Rear shell of a pool robot: it closes the tail and lets the pump's jet out. Coordinates (x, y, z) in mm from centre plane, front axle and floor.

- Top cap: screws from below at (±60, 196), face z 202.
- Chassis: screws down at (±135, 99), face z 131; up at (±70, 275), face z 16.5.
- Side panels: screws at (±102, 165, 154), (±89, 250, 114), (±94, 254, 41), pointing outward and 35° rearward.
- Jet: 64 across, through y 279, z 143, rising 30° rearward. No 12 mm finger may reach the blades, which start 10 off the axis and 35 before that point. The pump's guide has vanes 20 to 29 before it, with a middle ring 14 across inside.
- Rear wheel: 84 × 72 at y 308, z 42; its housing enters ±56 wide at y 316.
- Left side: M12 switch and M8 socket, 16 above and below (81, 299.5, 74), sunk 6.5.
- Float: 3.5 screws driven rearward at x ±66, z 155, face y 222.3.
- Sun, chlorine; 20,000 yearly.

Nearly everything here can open rearward, so I draw the panel that way, injection moulded in ASA for the sun, with 2.5 mm walls.

The side panels' screws sit in hollows open to the rear, as do the switch pocket and the wheel pocket. That pocket is 82 mm wide and 86 high, which leaves 5 mm beside the wheel and 2 above it. The lugs for cap and chassis have slots open to the front instead of holes, so they need no slides. Only the leaning holes for panel screws, switch and socket lie across the draw; they are drilled afterwards.

The grille is moulded in: five spokes and two rings, all 2 mm wide. Its ring gaps are about 9.5 and 11.5 mm, seen along the jet. The middle hole is 14 mm and faces the hub, inside the blades, but that alone is not enough: the blades lie some 36 mm further in, where a finger that leans 7° is past the hub's edge (6 + 36 × tan 7° = 10.4 mm off the axis). The middle ring of the pump's guide stops it. With 2 mm of play over 9 mm of length, a finger leans at most 2 in 9 there, and 6 mm further on, at the blades, its edge is 7 + 6 × 2/9 = 8.3 mm off the axis, still over the hub. So this grille is safe only with the guide fitted.

Two long bosses carry the float's screws; a rib on each stops the foam. The turret runs into the back with a 25 mm radius.

CAD program (build123d, mm):

```python
"""Rear panel."""

import math
from functools import cache
from itertools import accumulate
from build123d import *

def tan(angle):
    return math.tan(math.radians(angle))


def polar(r, angle, about=(0, 0)):
    return about[0] + r * math.cos(math.radians(angle)), about[1] + r * math.sin(math.radians(angle))


def both(half):
    """Points on the left, and their mirror images on the right."""
    return [*half, *((-x, *rest) for x, *rest in reversed(half) if x)]


WALL, SEAM, DRAFT, FAR = 2.5, 0.4, 0.6, 700
COVE = 1.25
RIB_ROOT = 0.7
SHUT_OFF = 3.2  # the lean of an edge along which a mould's halves shut on each other
SIDES = (1, -1)
MEDIUM = (3.5, 13, 2.8, 3.9, 7.4)
PUMP_AT, PUMP_TILT = (279, 143), 30
DECK_Z = 147
SKIRT_Z = 14
HOOD = [
    [(0, -3, 136), (49, -7, 136), (94, -9, 136), (116, 3, 136), (122, 44, 136), (128, 82, 136), (130, 111, 136), (115, 178, 136), (94, 242, 136), (53, 277, 136), (0, 285, 136)],
    [(0, 1, 149), (46, 1, 149), (87, 2, 149), (104, 12, 148), (114, 47, 148), (122, 83, 149), (123, 113, 150), (109, 177, 156), (88, 232, 157), (48, 265, 154), (0, 273, 151)],
    [(0, 3, 159), (42, 8, 158), (77, 18, 158), (94, 33, 159), (106, 56, 162), (113, 89, 166), (112, 125, 173), (99, 178, 179), (78, 222, 178), (44, 253, 174), (0, 263, 171)],
    [(0, -5, 168), (40, 3, 169), (72, 22, 172), (91, 43, 175), (102, 67, 180), (105, 99, 185), (102, 139, 192), (89, 180, 198), (72, 217, 198), (42, 249, 196), (0, 261, 195)],
    [(0, -18, 176), (40, -10, 177), (72, 14, 181), (90, 43, 188), (97, 74, 196), (97, 110, 203), (93, 150, 207), (83, 182, 211), (68, 218, 213), (40, 250, 214), (0, 262, 214)],
    [(0, -19, 186), (40, -11, 187), (71, 13, 191), (86, 44, 199), (91, 80, 209), (90, 119, 216), (85, 159, 220), (77, 185, 222), (64, 217, 222), (38, 248, 222), (0, 260, 222)],
    [(0, -4, 202), (36, 2, 202), (64, 22, 205), (77, 52, 211), (81, 87, 220), (81, 126, 225), (77, 164, 227), (70, 185, 227), (57, 213, 227), (34, 240, 226), (0, 251, 226)],
    [(0, 35, 221), (28, 39, 221), (49, 53, 222), (59, 75, 225), (63, 103, 229), (64, 134, 231), (62, 164, 231), (57, 181, 230), (47, 201, 229), (27, 219, 228), (0, 226, 228)],
    [(0, 97, 233), (18, 99, 233), (31, 107, 233), (39, 119, 233), (43, 133, 233), (45, 149, 233), (45, 165, 232), (42, 175, 232), (34, 185, 231), (19, 193, 231), (0, 196, 231)],
    [(0, 160, 233), (9, 160, 233), (16, 160, 233), (22, 161, 233), (26, 162, 233), (28, 164, 233), (28, 166, 233), (26, 168, 233), (21, 169, 233), (11, 170, 233), (0, 170, 233)],
]
SEAM_Y, SEAM_LEAN = 107, 39.5
CAP_AT, CAP_RISE = (151, 200), 8
CAP_SCREW, CAP_SCREW_Z = (60, 196), 202
SIDE = {
    5: [(143, 70), (141, 120), (138, 165), (130, 210), (113, 252), (90, 289), (61, 329), (28, 361)],
    70: [(141, 70), (139, 120), (136, 165), (127, 210), (109, 252), (87, 291), (59, 331), (28, 362)],
    120: [(136, 70), (134, 120), (130, 165), (121, 210), (103, 252), (83, 292), (55, 332), (26, 363)],
    165: [(120, 70), (118, 120), (114, 165), (106, 210), (92, 252), (73, 291), (48, 330), (21, 360)],
    222: [(90, 70), (87, 120), (84, 165), (79, 210), (70, 250), (56, 285), (34, 323), (13, 352)],
}
BACK = [(80, 216), (124, 208), (164, 199), (211, 183), (248, 165), (279, 145), (302, 126), (321, 105), (330, 85), (333, 66), (330, 48), (321, 32), (307, 20), (290, 13), (265, 8)]
BACK_CROWN = 350
TAIL_END = 330  # two small flats beside the rear wheel, one for the sprue
TAIL_FOOT = [(92, 138.5), (92, 131), (106, 131), (124, 130), (148, 112), (184, 76), (206, 43), (240, 30), (268, 28)]
PANEL_SCREWS = [(102, 165, 154), (89, 250, 114), (94, 254, 41)]
CHANNEL = (6, 5, 7)
PANEL_LEAN, TURRET_BLEND = 35, 25  # the side panels go on, and leave their moulds, outward and rearward: a driver reaches their screws from the open front
TAIL_FRONT_SCREW, TAIL_REAR_SCREW = (135, 99), (70, 275)
GRILLE_D, GRILLE_RINGS, GRILLE_SPOKES, GRILLE_BAR, GRILLE_SEAM = 64, (16, 39), 5, 2, (68, 1.2, 0.4)
POCKET_HALF, POCKET_TOP, POCKET_SPLIT, FORK_HALF = 41, 86, (316, 30), 56
PORT_AT = (81, 299.5, 74)
PORT_DEEP = 6.5
PORT_PITCH = 32
PORT_POCKET = (21, 12, 28.5)
FLOAT_SCREW = (66, 155)
FLOAT_SEAT = 222
FLOAT_WELL = (21, 6)
FLOOR_Z = 16.5
CHASSIS_TOP = 131


def through(points, knots, count, closed=False):
    """So many points at even steps on the spline that passes the given ones at their knots."""
    laps = (-1, 0, 1) if closed else (0,)  # a closed row runs three times round, so that the middle lap is even at its seam
    steps = [lap * knots[-1] + knot for lap in laps for knot in knots[:len(points)]]
    curve = Edge.make_spline(points * len(laps), parameters=steps).geom_adaptor()
    return [Vector(curve.Value(knots[-1] * k / (count - 1))) for k in range(count)]


def knots_of(rows, closed=False):
    """One spacing for all rows, from their mean steps."""
    steps = [sum((row[(k + 1) % len(row)] - row[k]).length ** 0.5 for row in rows) for k in range(len(rows[0]) - (not closed))]
    return [0, *accumulate(steps)]


def sculpt(rows, inset, axis, count, closed=False, corner=None):
    """A solid whose skin flows through rows of points, moved in by inset. The end rows lie square to axis; open rows are shut by a line, or by two to a corner (y, z)."""
    rows, axis = [[Vector(p) for p in row] for row in rows], Vector(axis)
    up, along = knots_of(list(zip(*rows))), knots_of(rows, closed)
    rows = zip(*(through(list(column), up, count[0]) for column in zip(*rows)))
    grid = [through(list(row), along, count[1], closed) for row in rows]
    last, end, skin = count[0] - 1, count[1] - 1, []
    for i, row in enumerate(grid):
        skin.append([])
        for k, p in enumerate(row):
            way = row[1] - row[-2] if closed and k in (0, end) else row[min(k + 1, end)] - row[max(k - 1, 0)]
            skin[i].append(p + (grid[min(i + 1, last)][k] - grid[max(i - 1, 0)][k]).cross(way).normalized() * inset)
    for i in (0, last):
        level = sum(p.dot(axis) for p in skin[i]) / count[1]
        skin[i] = [p + axis * (level - p.dot(axis)) for p in skin[i]]
    sheet = Face.make_surface_from_array_of_points(skin, tol=0.05, min_deg=3, max_deg=3)
    rims = sheet.edges().sort_by(lambda e: e.center().dot(axis))
    rails = [e if (e @ 1 - e @ 0).dot(axis) > 0 else e.reversed() for e in rims[1:3] if not closed]
    if corner:
        rails.insert(1, Edge.make_line(((rails[0] @ 0).X, *corner), ((rails[0] @ 1).X, *corner)))
    steps = list(zip(rails, rails[1:]))
    ends = [Face(Wire([e, *(Edge.make_line(a @ t, b @ t) for a, b in steps)])) for t, e in enumerate((rims[0], rims[-1]))]
    return Solid(Shell([sheet, *ends, *(Face.make_surface_from_curves(a, b) for a, b in steps)])).fix()


def outline(points, radius=0):
    """A flat face with these corners, rounded."""
    face = Face(Wire.make_polygon(points))
    face = face if face.normal_at().Z > 0 else Face(Wire.make_polygon(points[::-1]))
    return face.fillet_2d(radius, face.vertices()) if radius else face


def oblong(x0, x1, y0, y1, radius=0):
    return outline([(x0, y0), (x1, y0), (x1, y1), (x0, y1)], radius)


def grown(face, by):
    return Face(face.outer_wire().offset_2d(by, kind=Kind.INTERSECTION)) if by else face


def prism(face, z0, z1, draft=0.0):
    """A face drawn from z0 to z1; it narrows on the way by the draft."""
    face = Pos(0, 0, z0) * (face if (face.normal_at().Z > 0) == (z1 > z0) else -face)
    return Solid.extrude_taper(face, (0, 0, z1 - z0), draft) if draft else Solid.extrude(face, (0, 0, z1 - z0))


def post(d, z0, z1, draft=DRAFT):
    """A round post or hole, d across at z0; it narrows toward z1 by the draft."""
    base, high = Plane((0, 0, z0), (1, 0, 0), (0, 0, z1 - z0)), abs(z1 - z0)
    return Solid.make_cone(d / 2, d / 2 - high * tan(draft), high, base) if draft else Solid.make_cylinder(d / 2, high, base)


def boss(screw, face, root):
    """A screw boss that widens from its face to its root."""
    return post(screw[4], face, root, -DRAFT)


def pilot(screw, face, end):
    """A screw's pilot hole, drafted, with its lead-in."""
    return post(screw[2] + 0.1, face, end) + post(screw[0], face, face + math.copysign(0.7, end - face), 30)


def box(x0, x1, y0, y1, z0, z1):
    return Solid.make_box(x1 - x0, y1 - y0, z1 - z0, Plane((x0, y0, z0)))


def across(face, x0, x1, draft=0.0):
    """A side view, drawn as (y, z), carried from x0 to x1."""
    return Plane.YZ * prism(face, x0, x1, draft)


def lengthwise(face, y0, y1, draft=0.0):
    """A front view, drawn as (x, z), carried from y0 to y1."""
    return Plane.XZ * prism(face, -y0, -y1, draft)


def beyond(plane, by=0.0):
    """All that lies on the normal's side of a plane, moved on by so much."""
    return plane.offset(by) * box(-FAR, FAR, -FAR, FAR, 0, FAR)


def creases(shape, hollow=True):
    """A solid's sharp inside corners, or else its sharp outside edges."""
    first, found = {}, ShapeList()
    for face in shape.faces():
        for edge in face.edges():
            other, middle = first.setdefault(edge, face), edge @ 0.5
            if other is not face and face.normal_at(middle).cross(edge % 0.5).dot(other.normal_at(middle)) * (1 if hollow else -1) > 0.5:
                found.append(edge)
    return found


def coved(room, radius, *mouths):
    """A room to be cut, with all its edges rounded but those of its open faces."""
    return room.fillet(radius, creases(room, hollow=False) - ShapeList(mouths).edges())


def new_corners(room):
    """The long edges that the last cut has left on a room: the inside corners of the piece round it."""
    return (creases(room.part, hollow=False) & room.edges(Select.LAST)).filter_by(lambda e: e.length > 15)


def pair(shape):
    return [shape, shape.mirror(Plane.YZ)]


def tilted(at, angle):
    """A plane whose normal rises rearward by the angle, at (y, z) in the middle of the robot."""
    return Plane((0, *at), (1, 0, 0), (0, *polar(1, angle)))


def rearward(x, y, z):
    return Plane((x, y, z), (1, 0, 0), (0, 1, 0)).location


def on_panel(x, y, z):
    """A place on the tail's left side: its x runs rearward along the skin, its y up, and its z out the way the side panel goes on."""
    return Plane((x, y, z), (*polar(1, PANEL_LEAN + 90), 0), (*polar(1, PANEL_LEAN), 0)).location


PORT = on_panel(*PORT_AT)
SWITCH_AT, SOCKET_AT = (PORT * Pos(0, way * PORT_PITCH / 2, -PORT_DEEP) for way in SIDES)
CAP_PLANE = tilted(CAP_AT, 90 + CAP_RISE)
POCKET_PLANE = tilted(POCKET_SPLIT, SHUT_OFF)
PUMP = tilted(PUMP_AT, PUMP_TILT)


@cache
def hood(inset=0.0):
    return sculpt([both(ring) for ring in HOOD], inset, (0, 0, 1), (37, 61), closed=True)


@cache
def tail_sides(inset=0.0):
    return sculpt([[(x, y, z) for x, y in both(plan)] for z, plan in SIDE.items()], inset, (0, 0, 1), (15, 61))


@cache
def tail_back(inset=0.0):
    rows = [[(x, y - x * x / 2 / BACK_CROWN, z) for y, z in BACK] for x in range(140, -141, -70)]
    return sculpt(rows, inset, (1, 0, 0), (15, 45), corner=(0, 0))


def slotted(screw):
    """A screw's slot, which widens to its mouth in front."""
    side = polar(screw[3] / 2, SHUT_OFF)
    mouth = polar(12, SHUT_OFF - 90, side)
    return (Face(Wire.make_circle(screw[3] / 2)) + outline(both([mouth, side]))).face()


def bars(rings, reach):
    """A guard of rings and spokes, one spoke on +y."""
    with BuildSketch(mode=Mode.PRIVATE) as guard:
        with PolarLocations((rings[0] / 2 + reach) / 2, GRILLE_SPOKES, 90):
            Rectangle(reach - rings[0] / 2, GRILLE_BAR)
        for d in rings:
            add(Face(Wire.make_circle(d / 2 + GRILLE_BAR / 2), [Wire.make_circle(d / 2 - GRILLE_BAR / 2)]))
    return guard.face()


@cache
def tail(inset):
    """The tail as one solid: the hood's turret blended into the sloping back, between the side panels."""
    block = ((hood(inset) + tail_back(inset)) & box(-FAR, FAR, TAIL_FOOT[0][0] - 2, FAR, 0, FAR)).solid()
    crease = block.edges().filter_by(lambda e: e.bounding_box().min.Z > PUMP_AT[1]).sort_by(SortBy.LENGTH)[-1]
    return block.fillet(TURRET_BLEND + inset, [crease]) & tail_sides(inset + WALL + SEAM)


def channel(floor, reach, grow=0.0):
    """A hollow in the tail's left side, open to the rear. Its floor reaches so far forward, rearward, and up and down."""
    z, (front, rear, half) = floor.position.Z, reach
    y = (floor * Pos(-front, 0, 0)).position.Y
    section = oblong((floor * Pos(rear, 0, 0)).position.X - grow, 150, z - half - grow, z + half + grow)
    hollow = lengthwise(section, y - grow, y + 90, -DRAFT) & beyond(Plane(floor), -grow)
    return hollow if grow else coved(hollow, COVE, hollow.faces().sort_by(Axis.X)[-1], hollow.faces().sort_by(Axis.Y)[-1])


def tail_hollows(grow=0.0):
    """Screw channels in both sides, the port's pocket and the wheel's pocket; all open to the rear."""
    port = channel(PORT * Pos(0, 0, -PORT_DEEP), PORT_POCKET, grow)
    pocket = lengthwise(oblong(-POCKET_HALF - grow, POCKET_HALF + grow, 0, POCKET_TOP + grow), POCKET_SPLIT[0] - 8, 360, -DRAFT)
    return [*(half for at in PANEL_SCREWS for half in pair(channel(on_panel(*at), CHANNEL, grow))), port, pocket]


def fork_edge(y, gap=0.0):
    """A point on the side of the tail's notch for the bottom cover; it widens forward."""
    return FORK_HALF - gap + (POCKET_SPLIT[0] - y) * tan(SHUT_OFF), y


def fork_notch():
    """The room for the bottom cover's wheel house; the pocket's walls end at it."""
    return prism(outline(both([fork_edge(250), fork_edge(TAIL_END)])), -20, POCKET_TOP + 2 * WALL) - beyond(POCKET_PLANE)


def panel_screws():
    """The floors of the screw channels, left and right, z outward."""
    return [Plane((side * x, y, z), z_dir=(*polar(1, 90 - side * (90 - PANEL_LEAN)), 0)).location for side in SIDES for x, y, z in PANEL_SCREWS]


def tail_holes():
    """For the side panels' screws, and for the threads M12 and M8 of switch and socket."""
    return [*((place, MEDIUM[3]) for place in panel_screws()), (SWITCH_AT, 12.2), (SOCKET_AT, 8.2)]


def float_screws():
    """The faces of the tail float's two bosses, z running rearward."""
    return [rearward(x, FLOAT_SEAT + 0.3, z) for x, z in both([FLOAT_SCREW])]


@cache
def grille_skin():
    return Shell((tail(0) & PUMP * post(GRILLE_D + 12, -20, 40, 0)).faces().filter_by(GeomType.BSPLINE))


def on_back(at):
    """Where a point of the pump's section is thrown on the tail's skin, and the skin's normal there."""
    return grille_skin().find_intersection_points(Axis(PUMP.from_local_coords(at), PUMP.z_dir))[0]


@cache
def grille_seam():
    """A shallow V-groove round the grille."""
    d, wide, deep = GRILLE_SEAM
    ring = lambda r, out: Edge.make_spline([p + normal * out for p, normal in (on_back(polar(r, angle)) for angle in range(5, 360, 15))], periodic=True)
    rings = [ring(d / 2 - wide, deep), ring(d / 2, -deep), ring(d / 2 + wide, deep)]
    return Solid(Shell([Face.make_surface_from_curves(rings[k - 1], rings[k]) for k in range(3)])).fix()


def grille_hole(hole):
    """A hole whose mouth is the pump's pattern thrown on the skin."""
    mouths = [[[on_back(edge @ (k / 8))[0] for k in range(9 - edge.is_closed)] for edge in grown(hole, by).edges()] for by in (0.3, -0.3)]
    depths = [p.Y for points in mouths[0] for p in points]
    ends = zip(mouths, (min(depths) - 7, max(depths) + 2))  # cored lengthwise, not along the jet
    return Solid.make_loft([Wire([Edge.make_spline([Vector(p.X, y, p.Z) for p in points], periodic=len(mouth) == 1) for points in mouth]) for mouth, y in ends], ruled=True)


def tail_reach():
    """How far the rear panel reaches forward and down."""
    seam = [(SEAM_Y + (z - DECK_Z) * tan(SEAM_LEAN), z) for z in (230, TAIL_FOOT[0][1] + 0.5)]
    return across(outline([*seam, *TAIL_FOOT, (TAIL_FOOT[-1][0], SKIRT_Z - 0.07), (360, SKIRT_Z + 0.9), (360, 230)]), -160, 160)


def lug_edge(y):
    """A point on the outer side of the tail's front lug."""
    return TAIL_FRONT_SCREW[0] + 5 + (TAIL_FRONT_SCREW[1] - y) * tan(SHUT_OFF), y


drilled = True

sink = 8 * tan(DRAFT)
cap_lug = lengthwise(oblong(CAP_SCREW[0] - 8, 100, CAP_SCREW_Z - WALL + sink, CAP_SCREW_Z - sink), CAP_SCREW[1] - 8, 260, -DRAFT)
front, rear = TAIL_FOOT[0][0], TAIL_FRONT_SCREW[1] + 7
front_lug = prism(outline([(126.5, front), lug_edge(front), lug_edge(rear), (126.5, rear)]), CHASSIS_TOP, CHASSIS_TOP + WALL)
rear_lug = lengthwise(oblong(FORK_HALF - 1, 100, 0, FLOOR_Z + 0.3), 310, TAIL_FOOT[-1][0] - 1, DRAFT)
lugs = [(CAP_SCREW, CAP_SCREW_Z), (TAIL_FRONT_SCREW, CHASSIS_TOP + WALL), (TAIL_REAR_SCREW, FLOOR_Z)]
float_boss = boss(MEDIUM, 0, 54) + prism(oblong(-0.6, 0.6, -9, 9), FLOAT_WELL[1] - 0.3, 54, -DRAFT) - pilot(MEDIUM, 0, 28)
*channels, port, pocket = tail_hollows(WALL)
with BuildPart() as room:
    add(tail(WALL))
    fillet(creases(room.part, hollow=False).sort_by(SortBy.LENGTH)[-2:], COVE)  # where the sides meet the back
    add(channels, mode=Mode.SUBTRACT)
    fillet(new_corners(room), COVE)
    add(pair(cap_lug), mode=Mode.SUBTRACT)
    fillet(new_corners(room), RIB_ROOT)
    add([port, pocket, *pair(rear_lug), *(place * float_boss for place in float_screws())], mode=Mode.SUBTRACT)
with BuildPart() as panel:
    add(tail(0))
    add(tail_reach(), mode=Mode.INTERSECT)
    add([beyond(CAP_PLANE, -0.1), beyond(tilted((TAIL_END, 0), 0)), grille_seam()], mode=Mode.SUBTRACT)
    add(room.part, mode=Mode.SUBTRACT)
    add(fork_notch(), mode=Mode.SUBTRACT)
    add(tail_hollows(), mode=Mode.SUBTRACT)
    add(pair(front_lug))
    add([grille_hole(hole) for hole in (Face(Wire.make_circle(GRILLE_D / 2)) - bars(GRILLE_RINGS, GRILLE_D)).faces()], mode=Mode.SUBTRACT)
    add([Pos(*at) * prism(slotted(MEDIUM), z - 4, z + 0.5) for left, z in lugs for at in both([left])], mode=Mode.SUBTRACT)
    add([place * post(d, -WALL - 1, 1, 0) for place, d in tail_holes() if drilled], mode=Mode.SUBTRACT)

result = panel.part
```
